- Frame inside a robotic hand; 300 a year, indoors.
- Datum: wrist face centre; X thumbward, Y palmward, Z fingerward; mm.
- Wrist: M3 screws (±5, −11), (±13.4, 1.8); 3 mm dowels (±13.4, −5.5).
- Knuckles (x, y, z; splay°, roll°): (27.7, −13.3, 88.8; 4, 3), (5.7, −15, 89.6; −1, −3), (−16.4, −13, 86.6; −3.5, −7), (−36.6, −10, 84.2; −8, −7). The drives' lower ends lean 2° palmward.
- Finger drives: tails 11 wide, front face 1 palmward of the knuckle, ending 23.5 below; M2.5 threads at (±3.2, −11.7), (0, −20.5).
- Thumb drive: plate back y = −5, x 3–21, z 35–57; M2.5 screws x = 7.5, z = 37.8, 54.2.
- Board: front y = −11.5, x ±24, z 10.5–61.5; M2 holes (0, 24.5), (−4.8, 57), (16, 57). It enters from −X.
- Shells: M2 screws along Y at (x, z) = (±10, 4.5) front and back, (−5.2, 69), (16, 69), (26.5, 28), (27, 62).
- Clip for the thumb's lead: M2 screw along Y, from the palm side, at (x, z) = (−2.5, 30.8).
- Load: 78 N along −Y at z = 168.

Five drives, a board and the wrist have to keep their places on one light frame, so it is milled from 7075 plate and anodised. The finger seats stand at four different angles and are cut on an angle plate.

The main web is 5.5 mm thick. Its weakest section is at the thumb drive's seat, 38 mm wide and 5 mm thick, less a 2.5 mm hole. There the load gives 78 N × 130 mm = 10.1 N m, and 10,100 / (35.5 × 5² / 6) = 68 MPa, far below yield.

Each finger tail sits in a channel 11.06 mm wide, so the channel takes sideways loads and the three screws only clamp. Their heads sink in from the palm side, onto 2.6 mm of metal.

Between heel and beam the web stops at x = −7.5. That leaves the little finger's side open for the board to slide in, onto three posts 1.5 mm high. The heel is 20 mm deep to hold the wrist's threads and dowels.

The model, in CadQuery:

```python
"""Chassis. Open toward the little finger, where the board slides out with its sockets."""

import cadquery as cq

WRIST_SCREWS = [(-5, -11), (5, -11), (-13.4, 1.8), (13.4, 1.8)]
WRIST_DOWELS = [(-13.4, -5.5), (13.4, -5.5)]
DOWEL_D = 3
DOWEL_SEAT = 5
CASE_W = 11
CASE_BOTTOM = -14
TAIL_FACE = 1
TAIL_END = -23.5
TAIL_SCREWS = [(-3.2, -11.7), (3.2, -11.7), (0, -20.5)]
LEAD_IN = 0.3
BLIND_M2 = (5.5, 7)
BLIND_M3 = (7, 8.5)
RAKE = 2  # the motors lean toward the palm
FINGERS = {  # knuckle, splay, roll
    "index": ((27.7, -13.3, 88.8), 4, 3),
    "middle": ((5.7, -15, 89.6), -1, -3),
    "ring": ((-16.4, -13, 86.6), -3.5, -7),
    "little": ((-36.6, -10, 84.2), -8, -7),
}
SWING_AT = (17, 12, 46)
PLATE_BACK = -17
PLATE_W = 22
PLATE_END = 4
PLATE_SCREW = (8.2, -9.5)
WEB_BACK, WEB_FRONT, SPINE_FRONT, WEB_EDGE, BEAM_Z = -10, -4.5, -2.5, -7.5, 59
HEEL_BACK, HEEL_FRONT, HEEL_W, HEEL_H = -15, 5, 34, 10
SEAT_W, SEAT_TOP, SEAT_END, SEAT_LIP, SEAT_GRIP, SEAT_BORE = CASE_W + 0.06, -8.4, TAIL_END - 2.5, 1.5, 2.6, 5
SEAT_RELIEF = (0.5, 1.1)  # depth and length, for the fillet above each finger drive's tail
HEEL_SCREWS = [(-10, 4.5), (10, 4.5)]
TIE_SCREWS, THENAR_SCREWS = [(-5.2, 69), (16, 69)], [(26.5, 28), (27, 62)]
BOARD_Y = -11.5
BOARD_SCREWS = [(0, 24.5), (-4.8, 57), (16, 57)]  # between the motors
CHASSIS_CLIP = (-2.5, 30.8)


def level(y):
    """The plane at y, with x and z as its axes. Its normal is -y."""
    return cq.Workplane("XZ", origin=(0, y, 0))


def pane(plane, u0, u1, v0, v1):
    """A rectangle on the plane."""
    return plane.moveTo((u0 + u1) / 2, (v0 + v1) / 2).rect(u1 - u0, v1 - v0)


def posts(plane, points, d, length):
    return plane.pushPoints(points).circle(d / 2).extrude(length)


def tapped(plane, points, d, depth, drilled, way=1):
    """Blind metric threads, and the tap drill's holes beyond them."""
    drill = d - {2: 0.4, 3: 0.5}[d]
    return posts(plane, points, d, way * depth).union(posts(plane, points, drill, way * drilled))


def seat(finger):
    """Where a finger's knuckle block lies in the hand."""
    knuckle, splay, roll = finger
    return (
        cq.Location(knuckle)
        * cq.Location((0, 0, 0), (0, 0, 1), roll)
        * cq.Location((0, 0, 0), (1, 0, 0), RAKE)
        * cq.Location((0, 0, 0), (0, 1, 0), splay)
    )


def flat(f, x, z):
    return (seat(f) * cq.Location((x, TAIL_FACE, z))).toTuple()[0][::2]


edge = [(-HEEL_W / 2, 0), (HEEL_W / 2, 0), (HEEL_W / 2, 17), (30.5, 28), (30.5, BEAM_Z + 1), (-20, BEAM_Z + 1), (-20, BEAM_Z),
        (WEB_EDGE, BEAM_Z), (WEB_EDGE, HEEL_H), (-HEEL_W / 2, HEEL_H)]
beam = [(-38.5, BEAM_Z), (31.5, BEAM_Z), flat(FINGERS["index"], 7, TAIL_END),
        *[flat(f, x, SEAT_TOP) for f in FINGERS.values() for x in (7, -7)], flat(FINGERS["little"], -7, TAIL_END)]

web_mid = (WEB_BACK + WEB_FRONT) / 2
chassis = (
    level(WEB_BACK).polyline(edge).close().extrude(WEB_BACK - WEB_FRONT)
    .edges("|Y").edges(cq.selectors.NearestToPointSelector((HEEL_W / 2, web_mid, 17))).fillet(4)
    .edges("|Y").edges(cq.selectors.NearestToPointSelector((30.5, web_mid, 28))).fillet(3)
    .edges("|Y")
    .edges(cq.selectors.BoxSelector((WEB_EDGE - 0.5, WEB_BACK, HEEL_H - 0.5), (WEB_EDGE + 0.5, WEB_FRONT, BEAM_Z + 0.5)))
    .fillet(3.1)
)
chassis = (
    chassis
    .union(level(WEB_BACK).polyline(beam).close().extrude(WEB_BACK - WEB_FRONT))
    .union(pane(level(WEB_BACK), WEB_EDGE, HEEL_W / 2, 0, 28).extrude(WEB_BACK - SPINE_FRONT))
    .union(pane(level(HEEL_BACK), -13, 13, 0, HEEL_H).extrude(HEEL_BACK - WEB_BACK))
    .union(pane(level(WEB_BACK), -HEEL_W / 2, HEEL_W / 2, 0, HEEL_H).extrude(WEB_BACK - HEEL_FRONT))
)

# A channel locates each knuckle block
channel = pane(level(TAIL_FACE), -SEAT_W / 2, SEAT_W / 2, SEAT_END, 0).extrude(6).edges("|Y").fillet(2.1)
relief = pane(level(TAIL_FACE + SEAT_RELIEF[0]), -SEAT_W, SEAT_W, SEAT_TOP - SEAT_RELIEF[1], 0).extrude(6)
tail_holes = posts(level(0), TAIL_SCREWS, 2.7, -12)
tail_bores = posts(level(TAIL_FACE + SEAT_GRIP), TAIL_SCREWS, SEAT_BORE, -12)
for f in FINGERS.values():
    knuckle, _, _ = f
    lip = knuckle[1] + TAIL_FACE - SEAT_LIP
    corners = [flat(f, x, z) for x, z in ((-7, SEAT_TOP), (7, SEAT_TOP), (7, TAIL_END), (-7, TAIL_END))]
    chassis = chassis.union(level(lip).polyline(corners).close().extrude(lip - WEB_BACK))
    for tool in (channel, relief, tail_holes, tail_bores):
        chassis = chassis.cut(cq.Workplane(obj=tool.val().moved(seat(f))))

chassis = (
    chassis
    .union(posts(level(BOARD_Y), BOARD_SCREWS, 4.5, BOARD_Y - WEB_BACK))
    .cut(tapped(level(HEEL_BACK), HEEL_SCREWS, 2, *BLIND_M2, way=-1))
    .cut(tapped(level(HEEL_FRONT), HEEL_SCREWS, 2, *BLIND_M2))
    .cut(posts(level(HEEL_BACK), [*BOARD_SCREWS, *THENAR_SCREWS, CHASSIS_CLIP], 2, -15))
    .cut(posts(level(HEEL_BACK), TIE_SCREWS, 2.4, -15))
    .cut(tapped(cq.Workplane("XY"), WRIST_SCREWS, 3, *BLIND_M3))
    .cut(posts(cq.Workplane("XY"), WRIST_DOWELS, DOWEL_D, DOWEL_SEAT))
    .cut(posts(cq.Workplane("XY"), WRIST_DOWELS, DOWEL_D - 0.2, DOWEL_SEAT + 1))
)
for at in WRIST_DOWELS:
    chassis = chassis.cut(
        cq.Workplane(obj=cq.Solid.makeCone(DOWEL_D / 2 + LEAD_IN, DOWEL_D / 2 - LEAD_IN, 2 * LEAD_IN, cq.Vector(*at, 0)))
    )

# Seat of the thumb drive
x, _, z = SWING_AT
thumb_seat = (
    pane(level(SWING_AT[1] + PLATE_BACK), x + CASE_BOTTOM - 2.2, x + PLATE_END + 2.2, z - PLATE_W / 2 - 0.03, z + PLATE_W / 2 + 0.03)
    .extrude(-1)
    .edges("|Y").fillet(2.1)
)
thumb_screws = [(x + PLATE_SCREW[1], z + side * PLATE_SCREW[0]) for side in (-1, 1)]
chassis = chassis.cut(thumb_seat).cut(posts(level(WEB_BACK), thumb_screws, 2.5, WEB_BACK - WEB_FRONT))

result = chassis
```
